For the tail of a small electric aircraft we need a fixed horizontal surface, 100 a year.

Datum: the middle of the rear edge of a stay plate on the aircraft's centreline, y to the sides. The stay is 8 mm thick 6061-T6, lies level and ends in a straight edge from y -100 to 100. It is the only support. On either side hangs a fin whose inner face is at y 1449. The fins belong to the rotor arms and move with them, so keep at least 30 mm away.

We want about 0.4 m² of area. Take a gust pressure of 0.9 kPa over the whole surface, up or down. It is out in all weathers.

The surface has the same section along its whole span, so it is an extrusion sawn square. No ribs, rivets or bonded skins are needed. 6061-T6 extrudes well and matches the stay for welding.

It is 2,820 mm long and ends 39 mm short of each fin. With a chord of 148 mm that gives 0.42 m².

The nose is a flat 8 mm high, the same as the stay, so the two butt edge to edge over 200 mm. Behind it the section swells to about 20 mm and tapers to the tail. A web near the thickest point splits the inside into two cells and ties the upper and lower skins together.

Each side sticks out 1.31 m beyond the stay. At 133 N/m the root sees 114 N m, about 36 MPa. That is well under the 110 MPa that the alloy keeps beside a weld.

The part in build123d (millimetres):

```python
"""Tailplane. The origin is the middle of the stay's rear edge, at half its thickness; here x runs along the span, y aft and z up."""

from typing import NamedTuple
from build123d import *

BOND = 0.1  # glue line
AFT = (1, 0, 0)  # only a name for +x, which is the span here


def drill(bores):
    """Cuts holes in the part that is being built."""
    tools = []
    for bore in bores:
        way = Vector(bore.along)
        mouth = Plane(Vector(bore.at) - way, z_dir=way)
        tools.append(Solid.make_cylinder(bore.drill / 2, bore.depth + 1, mouth))
        if bore.thread:
            tools.append(Solid.make_cylinder(bore.d / 2, bore.thread + 1, mouth))
    add(tools, mode=Mode.SUBTRACT)


def shape_of(outline):
    """A face from its corners, (x, y) or (x, y, radius)."""
    with BuildSketch() as sketch:
        with BuildLine():
            Polyline(*(p[:2] for p in outline), close=True)
        make_face()
        for x, y, radius in (p for p in outline if len(p) > 2 and p[2]):
            fillet(sketch.vertices().sort_by_distance((x, y, 0))[0], radius)
    face = sketch.face()
    return face if face.normal_at().Z > 0 else -face


FRAME_Z = 2180
POD_R = 170
POD_FLOOR = -177
PODS = {"Corner": (3600, 3600), "Side": (1330, 3600), "Inner": (2710, 1480)}


class Fin(NamedTuple):
    rim: list  # corners (x, y, radius, width of the rounding along the edge that follows), anticlockwise
    half: float  # half the thickness inside
    keep: list  # the outline that it is trimmed to


FIN_POST = (60, 40)
FOOT_PLATE_T = 10
FOOT_PLATE_X = 48
FOOT_PLATE_R = 142
FOOT_PLATE_GAP, FIN_GAP = 1, 5  # gaps at the top of a hanging fin; they don't affect the tailplane
FIN_TOP, FIN_X = FRAME_Z + POD_FLOOR - FIN_GAP, PODS["Inner"][0]
FIN_ROOT = FRAME_Z + POD_FLOOR - FOOT_PLATE_GAP - FOOT_PLATE_T
FIN_NOTCH = [(FIN_X + FOOT_PLATE_R, FIN_TOP), (FIN_X + FOOT_PLATE_R, FIN_ROOT - FIN_GAP, 4), (FIN_X + FOOT_PLATE_X, FIN_ROOT - FIN_GAP, 4), (FIN_X + FOOT_PLATE_X, FIN_TOP)]  # a cut-out at the top of the fin, round its mount
HANGING_FIN = Fin([(2610, 2210, 12, 85), (2912, 1370, 170, 75), (3515, 1126, 28, 210), (3265, 2000, 95, 50)], FIN_POST[0] / 2 + BOND,
                  [(2500, FIN_TOP), (2500, 1000), (3600, 1000), (3600, 2300), (FIN_X + POD_R + 2, 2300), (FIN_X + POD_R + 2, FIN_TOP), *FIN_NOTCH])
TAILPLANE_GAP = 40
TAILPLANE_HALF = round(PODS["Inner"][1] - HANGING_FIN.half - TAILPLANE_GAP)
TAILPLANE_FACE = [(0, 4), (11, 8, 25), (42, 11, 200), (148, 2.2, 1.8)]
TAILPLANE_CELLS = [[(4, 2.3, 1), (12, 5.4, 20), (41, 8, 2)], [(43.6, 8, 2), (118, 1.9, 1)]]


def tailplane_section():
    def both_sides(half):
        return shape_of(half + [(x, -y, *r) for x, y, *r in half[::-1]])

    with BuildSketch() as section:
        add(both_sides(TAILPLANE_FACE))
        add([both_sides(cell) for cell in TAILPLANE_CELLS], mode=Mode.SUBTRACT)
    return section.face()


section = tailplane_section()
start = -TAILPLANE_HALF
end = TAILPLANE_HALF
bores = ()

with BuildPart() as part:
    extrude(Plane.YZ.offset(start) * section, amount=end - start, dir=AFT)
    if bores:
        drill(bores)

result = part.part
```
